To set a finger brake in a hand-worn haptic device, a tiny gearmotor winds in a braided line. This part sits on the motor's shaft and does the winding. x is measured along the shaft toward the motor; mm.
- Shaft: 2 across, from x 0 to the motor's face at x 3.6, with a flat 0.75 from its axis that ends at x 3.2; beyond it the shaft is round.
- It turns in a round pocket of 6.1.
- The line is 0.4 thick, leaves square to the shaft at x 1.6, and must stay in place when slack. It is drawn in by 1.15 against 0.85 N.
- The motor is rated at 1.6 N mm.
- Unwound, it must come to rest against a fixed stop that fills 45° of the pocket between x -1.1 and -0.2, from radius 1.75 outward.
- The line's end is knotted to this part and is renewed now and then.
- 60 a year.

The motor's rating sets the core. On 3 mm, the line's centre runs at 1.7 mm, and 0.85 x 1.7 = 1.45 N mm stays under 1.6; a 3.4 mm core would pass it. Much less than 3 isn't possible either, as the shaft's bore leaves a wall of 0.48 mm.

Flanges of 5.8 mm run 0.15 mm from the pocket's wall. That is less than half the line's thickness, so a slack line can't climb out. The groove between them is 1.6 mm wide, centred where the line leaves.

A half-round dog, 0.9 mm long, stands on the outer face and meets the fixed stop. The line passes a 0.6 mm hole in the outer flange and is knotted behind it, where it can be reached.

I turn it from 7075-T6, broach the D-shaped bore as a slip fit, and mill the dog. A chamfer at the motor end leads the shaft in. The flat carries the torque, and a drop of retaining compound keeps the drum from sliding along the shaft.

The model, in build123d:

```python
"""Drum."""

from build123d import *

EDGE = 0.3
SHAFT_D = 2
SHAFT_FLAT = 0.75
DRUM_D = 5.8
DRUM_CORE = 3
DRUM_L = 3.2
DRUM_FLANGE = 0.8
DRUM_DOG = 0.9
DRUM_BORE, DRUM_FLAT, DRUM_EDGE = SHAFT_D + 0.04, SHAFT_FLAT + 0.02, 0.2  # a slip fit
DRUM_KNOT_D, DRUM_KNOT_AT, DRUM_KNOT_TURN = 0.6, 2.15, 300


def across(x):
    return Plane.YZ.offset(x)


def bore_x(d, x0, x1, y=0, z=0):
    """A round bar along x, to add or to cut."""
    return Solid.make_cylinder(d / 2, x1 - x0, Plane((x0, y, z), z_dir=(1, 0, 0)))


def lead_in(d, x, into, y=0, z=0, size=EDGE):
    """The chamfer at the mouth of a bore along x."""
    return Solid.make_cone(d / 2 + size, d / 2, size, Plane((x, y, z), z_dir=(into, 0, 0)))


def brick(x0, x1, y0, y1, z0, z1):
    return Solid.make_box(x1 - x0, y1 - y0, z1 - z0, Plane((x0, y0, z0)))


def shaft_section(x, d, flat):
    """The D of the gearmotor's shaft."""
    with BuildSketch(across(x)) as sketch:
        Circle(d / 2)
        with Locations((0, -flat)):
            Rectangle(d, d, align=(Align.CENTER, Align.MAX), mode=Mode.SUBTRACT)
    return sketch.sketch


DRUM_KNOT = Vector(0, DRUM_KNOT_AT, 0).rotate(Axis.X, DRUM_KNOT_TURN)

with BuildPart() as drum:
    with BuildSketch():
        with Locations((-DRUM_DOG, 0)):
            Rectangle(DRUM_DOG + DRUM_L, DRUM_D / 2, align=Align.MIN)
        with Locations((DRUM_FLANGE, DRUM_CORE / 2)):
            Rectangle(DRUM_L - 2 * DRUM_FLANGE, DRUM_D, align=Align.MIN, mode=Mode.SUBTRACT)
    revolve(axis=Axis.X)
    add(brick(-DRUM_DOG, 0, -DRUM_D, DRUM_D, -DRUM_D, 0), mode=Mode.SUBTRACT)  # the half that stays is the dog
    extrude(shaft_section(-DRUM_DOG, DRUM_BORE, DRUM_FLAT), amount=DRUM_DOG + DRUM_L, mode=Mode.SUBTRACT)
    add(lead_in(2 * DRUM_FLAT, DRUM_L, -1, size=DRUM_BORE / 2 + DRUM_EDGE - DRUM_FLAT), mode=Mode.SUBTRACT)
    add(bore_x(DRUM_KNOT_D, 0, DRUM_FLANGE, DRUM_KNOT.Y, DRUM_KNOT.Z), mode=Mode.SUBTRACT)  # the line is knotted behind this hole

result = drum.part
```
